On the outside of a 190 mm underwater hull, this holder keeps a magnetic power key in place until a hand turns it 60° and pulls it out along the hull; 25 are needed a year. With the inner end of the seated key as datum, the key is a 15.7 mm round, 32 mm long to its head, on an axis 13 mm above the skin, with a 1.5 mm O-ring on a 13.6 mm groove 4 mm from its end and a 3 mm pin standing out 4 mm at 25.5 mm. Two M4-tapped studs, 8 mm in diameter and 8 mm high, stand 13 and 31 mm beyond the datum, and sea water at up to 1.0 MPa reaches everything.

The key must neither shake out nor jam, so two things hold it: a bayonet and the drag of its O-ring. The 16 mm bore squeezes the ring by a fifth. The first 10 mm of the bore is opened to 17 mm, so the ring enters freely and starts to grip about 18 mm short of home.

A 3.5 mm slot takes the pin in from the mouth and then runs 60° round the barrel. With the pin at the end of that arc, a straight pull can't move the key. A 3 mm hole at the bore's inner end lets water out, because the ring would otherwise pump against it.

I print the holder in ASA with the bore upright, which gives a round bore without support. The barrel is 24 mm across, so its wall is 4 mm, and 3.5 mm round the wider mouth, where the bayonet is cut. Its foot is hollowed to the hull's 95 mm radius and runs forward over both studs, with 0.5 mm of float round each and a 16 mm recess for a cushion and washer.

The part in CadQuery (millimetres):

```python
"""Switch holder.

The origin is on the hull's axis. Y runs along the hull toward the studs, and Z outward through the holder.
The seated key's inner end is at Y = 10.
"""

import math
import cadquery as cq

HULL_R = 95
EDGE = 0.5  # lead-in chamfers
DRIVE_PIN = (3, 16)
STUD_D = 8
STUD_HEIGHT = 8
STUD_TOP = HULL_R + STUD_HEIGHT
FOOT_TOP = STUD_TOP + 4
FOOT_FLOAT, FOOT_WASHER, CUSHION, CUSHION_SQUEEZE = 0.5, (4.3, 15, 1.5), (8, 15, 2), 0.4
FOOT_SEAT, FOOT_RECESS_D = STUD_TOP - CUSHION[2] + CUSHION_SQUEEZE, FOOT_WASHER[1] + 2 * FOOT_FLOAT
SWITCH_SCREWS = (23, 41)
HOLDER_D = 24
KEY_R = 108
KEY_D = 16
KEY_TIP_Y = 10
KEY_DEPTH = 32
KEY_PORCH = 10
KEY_PIN_AT, KEY_TURN = 25.5, 60  # bayonet

FOOT_BLANK = 18  # a foot's height before it is hollowed to the hull
KEY_MOUTH_Y, HOLDER_LENGTH, KEY_SLOT = KEY_TIP_Y - KEY_DEPTH, KEY_DEPTH + 4, DRIVE_PIN[0] + 0.5

foot = SWITCH_SCREWS[1] + 11 - KEY_MOUTH_Y
piece = (
    cq.Workplane("XY", origin=(0, KEY_MOUTH_Y, FOOT_TOP - FOOT_BLANK))
    .box(HOLDER_D, foot, FOOT_BLANK, centered=(True, False, False))
    .edges("|Z and >Y")
    .fillet(10)
)

holder = (
    cq.Workplane("XZ", origin=(0, KEY_MOUTH_Y, KEY_R))
    .moveTo(-HOLDER_D / 2, FOOT_TOP - KEY_R)
    .lineTo(HOLDER_D / 2, FOOT_TOP - KEY_R)
    .lineTo(HOLDER_D / 2, 0)
    .threePointArc((0, HOLDER_D / 2), (-HOLDER_D / 2, 0))
    .close()
    .extrude(-HOLDER_LENGTH)
)
piece = piece.union(holder)

bore = [(0, 0), (KEY_D / 2 + EDGE, 0), (KEY_D / 2 + EDGE, KEY_PORCH - 1), (KEY_D / 2, KEY_PORCH + 1), (KEY_D / 2, KEY_DEPTH + 1), (0, KEY_DEPTH + 1)]
piece = piece.cut(
    cq.Workplane("XY", origin=(0, KEY_MOUTH_Y, KEY_R)).polyline(bore).close().revolve(360, (0, 0, 0), (0, 1, 0))
)

# lets the water out
piece = piece.cut(cq.Workplane("YZ", origin=(0, KEY_TIP_Y - 1, KEY_R)).circle(3 / 2).extrude(HOLDER_D))

# the bayonet's slot
turn = math.radians(KEY_TURN)
slot = cq.Workplane("XZ", origin=(0, KEY_TIP_Y - KEY_PIN_AT, KEY_R))
sweep = (
    slot.polyline([(0, 0), (0, HOLDER_D), (-HOLDER_D * math.sin(turn), HOLDER_D * math.cos(turn))])
    .close()
    .extrude(KEY_SLOT / 2, both=True)
)
seat = slot.center(0, HOLDER_D / 2).rect(KEY_SLOT, HOLDER_D).extrude(KEY_SLOT / 2, both=True)
entry = (
    cq.Workplane("XZ", origin=(0, KEY_TIP_Y - KEY_PIN_AT + KEY_SLOT / 2, KEY_R))
    .transformed(rotate=(0, 0, KEY_TURN))
    .center(0, HOLDER_D / 2)
    .rect(KEY_SLOT, HOLDER_D)
    .extrude(KEY_PORCH)
)
piece = piece.cut(sweep).cut(seat).cut(entry)

# Hollows the underside to the hull's radius.
piece = piece.cut(cq.Workplane("XZ").circle(HULL_R).extrude(250, both=True))

# A loose hole for each weld stud, countersunk for the weld, and the recess for its cushion and washer.
hole_r, sink_r = STUD_D / 2 + FOOT_FLOAT, (STUD_D + 4.6) / 2
seat_z = FOOT_SEAT - (HULL_R - 1)
stud_hole = [
    (0, 0),
    (sink_r, 0),
    (hole_r, sink_r - hole_r),
    (hole_r, seat_z),
    (FOOT_RECESS_D / 2, seat_z),
    (FOOT_RECESS_D / 2, seat_z + 20),
    (0, seat_z + 20),
]
for y in SWITCH_SCREWS:
    piece = piece.cut(
        cq.Workplane("XZ", origin=(0, y, HULL_R - 1)).polyline(stud_hole).close().revolve(360, (0, 0, 0), (0, 1, 0))
    )

result = piece
```
